Small plastic clips hold a sensing rope to floors that may not be drilled. Design the piece that fixes a clip's wing to the floor.

Each wing is flat underneath, 13 mm long along the rope, and runs from 2.9 to 13 mm from the rope's axis. Its underside must end up 0.5 mm above the floor, or the clip no longer presses on the rope.

Floors are painted concrete, tile or vinyl, slightly uneven and now and then wet. The installer has no glue and no tools. When a rope is changed, the clip is peeled up and gets fresh pieces. Two go under each clip, 120,000 a year in all.

Without glue or tools on site, the fixing has to bring its own adhesive on both faces. Double-sided foam tape does that, and the foam takes up small unevenness that a thin film would bridge. Tape 0.5 mm thick sets the wing's height directly.

The pad is 12 x 8 mm, about 95 mm² of adhesive. It stays 0.5 mm inside the wing's ends and outer edge, so hand placing leaves no sticky border to collect dirt. On the inner side it keeps 1.6 mm back from the arch, clear of the rope.

The corners have a 1 mm radius, because a sharp corner is the first to lift under a mop. A steel-rule die cuts the pads from the roll, a cheap tool for so plain an outline. Hold on a wet floor is to be tested.

The part in CadQuery (millimetres):

```python
"""Clip pad."""

import cadquery as cq

PAD_L, PAD_W, PAD_T, PAD_R = 12, 8, 0.5, 1

result = (
    cq.Workplane("XY")
    .rect(PAD_L, PAD_W)
    .extrude(PAD_T)
    .edges("|Z")
    .fillet(PAD_R)
)
```
